Customers bolt their own NEMA 23 motor (57 mm square flange, 38.1 spigot, M4 screws on a 47.14 square, shaft about 21 long) to this plate, which closes the driven end of a slide and stops its table; 300 a year, indoors. From the bed's underside and centre line, the motor axis is at height 45, and the bed's end, 150 wide and 21 high, has M6 threads at (±15, 7.5) and (±45, 14.5) and 5 mm pins, 6 proud, at (±59.5, 5.5). The screw's tip stops 26 mm short of the plate's inner face and offers 12 mm to a coupling 40 long and 30 across, the table's edge, 65 to 77 high, can strike with 3.8 kN, the motor's lead needs a clip with an M4 screw, and the whole must stay under 95 high and clear of the bench.

Shaft reach decides the shape. A 60 mm square pocket, 4 deep, lets the motor into the 12 mm plate, so its face sits 8 from the inner side. The gap between shaft tips is then 26 + 8 − 21 = 13 mm, and a 40 mm coupling grips 12 on the screw and 15 on the motor. Without the pocket the motor side would have 11.

The 38.2 H7 bore centres the spigot and lets the coupling in. Two pins, one in a round hole and one in a slot, set that bore on the screw's line.

The M4 motor holes are blind. Right through the pocket's 8 mm floor, the upper two would come out at 68.6, where the table strikes, and a longer screw would take the blow on its tip. The thread is 5.5 deep, and the drill's point ends at 5.5 + 1.4 + 0.6 = 7.5, which leaves 0.5 closed. With a flange 5 thick, an M4 × 10 has 5 mm of thread. An M4 × 12 would jam with its head about 1.5 off the flange and the motor loose, so the slide's instructions must name M4 × 10.

The plate's top is at 85, so the clip's hole at 79 clears the pocket's top edge at 75. The lower edge stays 0.5 off the bench.

It is milled from 6061-T6. Even if the full-thickness strips beside the pocket carried a stall alone, they would see 3,800 × 56 / (68 × 12² / 6) = 130 MPa, against a yield near 240.

The part in CadQuery (millimetres):

```python
"""Motor plate."""

import math
import cadquery as cq

EDGE = 0.5  # broken edges and lead-in chamfers
CLEAR = {3: 3.4, 5: 5.5, 6: 6.6}  # ISO 273 medium
SINK = {5: (10, 5.5), 6: (11, 6.5)}  # counterbores for cap screws: diameter, depth
DRILL_POINT = 140
BASE_W = 150
SEAT_Z = 20
PORTS = [(side * y, z) for side in (-1, 1) for y, z in ((15, 7.5), (45, 14.5))]  # M6, in two rows against the carriage's push
DOWEL_FIT, DOWEL_ROOM = 5.02, 7  # F7, in the piece that goes over them
DOWEL_SLOT_L = 7  # an end plate's second hole only keeps it from turning
DOWEL_DRILL, REAM_RUN_OUT = 4.8, 0.5
END_DOWELS = [(side * 59.5, 5.5) for side in (-1, 1)]
AXIS_H = 25  # screw and motor axis above SEAT_Z, a level on the bed
AXIS_Z = SEAT_Z + AXIS_H
PLATE_T = 12
PLATE_LOW = 0.5  # above the base's underside, so that the slide stands on its base
MOTOR_PLATE_H, MOTOR_PLATE_R = 85, 3
PILOT_D, MOTOR_SQUARE = 38.2, 47.14  # NEMA 23: H7, 0.1 over its 38.1 spigot, and M4 holes
MOTOR_HOLES = [(i * MOTOR_SQUARE / 2, AXIS_Z + j * MOTOR_SQUARE / 2) for i in (-1, 1) for j in (-1, 1)]
MOTOR_TAP, M4_PITCH = 5.5, 0.7  # blind, so that no motor screw comes out where the table strikes
MOTOR_POCKET, MOTOR_POCKET_R, MOTOR_POCKET_DEEP = 60, 5.5, 4  # in the outer face, for the motor's flange
CLIP_HOLE = (-34, 79)  # M4, for a clip on the motor's lead


def toward_motor(x, y=0, z=0):
    """A workplane whose z points along the slide to the motor plate, and whose y points up."""
    return cq.Workplane(cq.Plane(origin=(x, y, z), xDir=(0, 1, 0), normal=(1, 0, 0)))


def toward_far(x, y=0, z=0):
    return cq.Workplane(cq.Plane(origin=(x, y, z), xDir=(0, -1, 0), normal=(-1, 0, 0)))


def blind_hole(d, depth, core, drilled):
    """What a drill, and the tap or reamer after it, take away below z = 0."""
    point = core / 2 / math.tan(math.radians(DRILL_POINT / 2))
    return (
        cq.Workplane("XZ")
        .polyline([(0, 0), (0, -drilled - point), (core / 2, -drilled), (core / 2, -depth), (d / 2, -depth), (d / 2, 0)])
        .close()
        .revolve(360, (0, 0, 0), (0, 1, 0))
        .val()
    )


def dowel_hole(d, depth):
    return blind_hole(d, depth, DOWEL_DRILL, depth + REAM_RUN_OUT)


def lead_in(d):
    """The chamfer at the mouth of a bore that opens toward +z."""
    return (
        cq.Workplane("XZ")
        .polyline([(0, 0), (0, -2 * EDGE), (d / 2 - EDGE, -2 * EDGE), (d / 2 + EDGE, 0)])
        .close()
        .revolve(360, (0, 0, 0), (0, 1, 0))
        .val()
    )


def end_plate(height, corner):
    """The plate with its screw and pin holes, before the motor's features. The face against the bed lies on x = 0, and the bed's underside on z = 0."""
    plate = (
        toward_motor(0, 0, PLATE_LOW)
        .box(BASE_W, height - PLATE_LOW, PLATE_T, centered=(True, False, False))
        .edges("|X and >Z")
        .fillet(corner)
        .faces("<X or >X")
        .edges()
        .chamfer(EDGE)
    )
    plate = (
        plate.copyWorkplane(toward_motor(PLATE_T))
        .pushPoints(PORTS)
        .cboreHole(CLEAR[6], SINK[6][0], SINK[6][1])
    )
    place = toward_far(0, *END_DOWELS[0]).plane.location
    plate = plate.cut(dowel_hole(DOWEL_FIT, DOWEL_ROOM).moved(place)).cut(lead_in(DOWEL_FIT).moved(place))

    y, z = END_DOWELS[1]
    slot_mouth = cq.selectors.BoxSelector(
        (-EDGE, y - DOWEL_SLOT_L, z - DOWEL_FIT), (EDGE, y + DOWEL_SLOT_L, z + DOWEL_FIT)
    )
    return (
        plate.copyWorkplane(toward_far(0, y, z))
        .slot2D(DOWEL_SLOT_L, DOWEL_FIT)
        .cutBlind(-DOWEL_ROOM)
        .faces("<X")
        .edges(slot_mouth)
        .chamfer(EDGE)
    )


pocket = cq.Sketch().rect(MOTOR_POCKET, MOTOR_POCKET).vertices().fillet(MOTOR_POCKET_R).reset()

plate = (
    end_plate(MOTOR_PLATE_H, MOTOR_PLATE_R)
    .copyWorkplane(toward_motor(PLATE_T, 0, AXIS_Z))
    .placeSketch(pocket)
    .cutBlind(-MOTOR_POCKET_DEEP)
    .copyWorkplane(toward_motor(PLATE_T))
    .pushPoints([(0, AXIS_Z)])
    .hole(PILOT_D)
)
for mouth in (toward_far(0, 0, AXIS_Z), toward_motor(PLATE_T - MOTOR_POCKET_DEEP, 0, AXIS_Z)):
    plate = plate.cut(lead_in(PILOT_D).moved(mouth.plane.location))

motor_hole = blind_hole(4, MOTOR_TAP, 4 - M4_PITCH, MOTOR_TAP + 2 * M4_PITCH)  # the drill runs two pitches past the thread
for y, z in MOTOR_HOLES:
    plate = plate.cut(motor_hole.moved(toward_motor(PLATE_T - MOTOR_POCKET_DEEP, y, z).plane.location))

plate = plate.copyWorkplane(toward_motor(PLATE_T)).pushPoints([CLIP_HOLE]).hole(4)

result = plate
```
